Job: tie the tops of two hoisted columns, and stop them at the bottom of the stroke. The columns enter their guides from below, so this part goes on afterwards and must come off again.

Datum is midway between the columns, level with their tops; y runs from one to the other. Columns are 50 mm square at y = ±285. Each has a plug with two M8 threads at x = ±10, y = ±275. Out of the front column (y = -285) come an air hose and a bus lead, in a rubber collar 30 wide that fills y = -310 to -285. They stay connected when this part is removed. A chain hanger with two 6.6 mm holes at x = ±10, y = -242 fits underneath. Two buffers at y = ±201 push up with about 3.5 kN each. A closing plate gets welded to the rear end. Yearly need: 30.

Since it has to come off, it is bolted. I saw it from standard S235 box tube, 60 wide, 60 high, 5 mm walls and 630 mm long, so it covers both columns and runs 5 mm past them at the ends and sides. A tube only as wide as the columns would be 60 x 50 x 5, which is not a standard size, and 19 m a year is too little to have it rolled. I ask the closing plate's designer to make the plate 56 mm wide instead of 46, because the narrower one would leave a 2 mm gap on each side of the tube's 50 mm opening. The model below leaves out the closing plate.

The M8 screws clamp only the lower wall, through 9 mm holes. Above them the top wall has 13.5 mm holes that let the 13 mm heads through, so tightening can't crush the tube. Two M6 threads in the lower wall take the hanger.

The front end has a notch through the full height, 32 mm wide and 31 mm deep. It clears the rubber collar by 1 mm on each side and is open at the end, so the part lifts straight off the hose and lead.

The columns hang on the screws at y = ±275, so the buffers bend the tube by 3,500 N x 74 mm = 259 N m, about 15 MPa between them, where there are no holes.

The part in build123d (millimetres):

```python
"""Top crosspiece. The origin is in the middle of the tube, 30 above the columns' tops."""

from build123d import *

UP = (0, 0, 1)
DOWN = (0, 0, -1)
BOTH = (-1, 1)
CLEAR = {4: 4.5, 5: 5.5, 6: 6.6, 8: 9, 10: 11, 12: 13.5, 16: 18}
SMALL_WALL = 5
SMALL_R = 8
COLUMN = 50
COLUMN_Y = 285
CROSS_W, CROSS_H = 60, 60  # standard square tube, wider than the columns
CROSS_L = 2 * COLUMN_Y + COLUMN + 10
PLUG_SCREWS = [(-10, 10), (10, 10)]
ENTRY_W = 30
NOTCH_W, NOTCH_Y, NOTCH_R = ENTRY_W + 2, 1 - COLUMN_Y, 6  # the crosspiece lifts off the leads
HANGER_NECK_Y = -242
HANGER_SCREWS = [(x, HANGER_NECK_Y) for x in (-10, 10)]


def slab(xs, ys, zs, r=0, mode=Mode.ADD):
    """Extrudes a rectangle, with corners of radius r."""
    with BuildSketch(Plane.XY.offset(zs[0])) as outline:
        with Locations((sum(xs) / 2, sum(ys) / 2)):
            Rectangle(abs(xs[1] - xs[0]), abs(ys[1] - ys[0]))
        if r:
            fillet(outline.vertices(), r)
    extrude(outline.sketch, zs[1] - zs[0], mode=mode)


def span(width, middle=0):
    return middle - width / 2, middle + width / 2


def bosses(d, points, way, length, mode=Mode.ADD):
    with BuildSketch(*[Plane(point, z_dir=way) for point in points]) as circles:
        Circle(d / 2)
    extrude(circles.sketch, length, dir=way, mode=mode)


def holes(d, points, way, depth):
    bosses(d, points, way, depth, Mode.SUBTRACT)


def box_section(w, h, wall, r, plane=Plane.XY):
    with BuildSketch(plane) as section:
        RectangleRounded(w, h, r)
        RectangleRounded(w - 2 * wall, h - 2 * wall, r - wall, mode=Mode.SUBTRACT)
    return section.sketch


CROSS_SCREWS = [(x, side * (COLUMN_Y - y)) for side in BOTH for x, y in PLUG_SCREWS]

with BuildPart() as cross:
    extrude(box_section(CROSS_W, CROSS_H, SMALL_WALL, SMALL_R, Plane.XZ), CROSS_L / 2, both=True)
    holes(CLEAR[8], [(x, y, -CROSS_H / 2) for x, y in CROSS_SCREWS], UP, SMALL_WALL)
    holes(CLEAR[12], [(x, y, CROSS_H / 2) for x, y in CROSS_SCREWS], DOWN, SMALL_WALL)  # the heads pass through, and bear on the lower wall
    holes(6, [(x, y, -CROSS_H / 2) for x, y in HANGER_SCREWS], UP, SMALL_WALL)
    slab(span(NOTCH_W), (-CROSS_L, NOTCH_Y), span(CROSS_H), r=NOTCH_R, mode=Mode.SUBTRACT)

result = cross.part
```
